- Job: the end wall of a welding table's box-shaped top. It stiffens the end of a 25 mm steel plate.
- Datum: the plate's underside, and the table's finished end face.
- Fits between two side walls whose inner faces are 956 mm apart.
- Reaches from the plate down to leg pads 175 mm below it.
- The nearest bore axes lie 50 mm inside the end face. Their seats are 34 mm across and must stay clear.
- Carries 9 kN spread along it, between legs 900 mm apart; sag at most 0.1 mm.
- The end face is skimmed flush with the plate once the box is joined.
- Indoors, with spatter and knocks.
- 600 a year.

The neighbours set a wall 956 mm long and 175 mm high, which leaves thickness and joints to choose.

I take S355 plate, 22 mm thick once skimmed. Alone, it has a second moment of 22 x 175³/12 = 9.8 x 10⁶ mm⁴ and sags about 0.04 mm under 9 kN. The bore seats begin 33 mm from the end face, so 11 mm stays free beside the wall.

It is plasma-cut from 25 mm plate, which leaves 3 mm to skim off outside, and welded in. The outer face will be milled, and a weld there would lose its section. The carrying welds therefore go inside, in 8 mm bevels along the top edge and both ends. The lower inner edge stays square for the leg pads. After the skim, the lower outer edge gets a 1 mm chamfer, so it isn't sharp to hands or slings.

CAD program (OpenSCAD, mm):

```openscad
// Short apron at its finished size, lying with its outer face up.
// The origin is in the middle of the inner face. The plate's underside is
// at y = APRON_H / 2, and the table's end face at z = APRON_T.

$fn = 96;

PLATE = 25;
WIDTH = 1000;
DEPTH = 200;
TOP_EDGE = 1;
APRON_T = 22;
APRON_H = DEPTH - PLATE;
WELD_BEVEL = 8;  // on the inner edges of the aprons
INNER_W = WIDTH - 2 * APRON_T;
eps = 0.01;

// Section across the apron: chamfered lower edge at -y, top edge with its weld bevel at +y
module cross_section() {
    y = APRON_H / 2;
    polygon([
        [-y, 0],
        [y - WELD_BEVEL, 0],
        [y, WELD_BEVEL],
        [y, APRON_T],
        [-y + TOP_EDGE, APRON_T],
        [-y, APRON_T - TOP_EDGE]
    ]);
}

// Section along the apron: weld bevels at both ends
module long_section() {
    x = INNER_W / 2;
    polygon([
        [-x + WELD_BEVEL, 0],
        [x - WELD_BEVEL, 0],
        [x, WELD_BEVEL],
        [x, APRON_T],
        [-x, APRON_T],
        [-x, WELD_BEVEL]
    ]);
}

module apron() {
    intersection() {
        rotate([90, 0, 90])
            linear_extrude(height = INNER_W + 2 * eps, center = true)
                cross_section();
        rotate([90, 0, 0])
            linear_extrude(height = APRON_H + 2 * eps, center = true)
                long_section();
    }
}

apron();
```
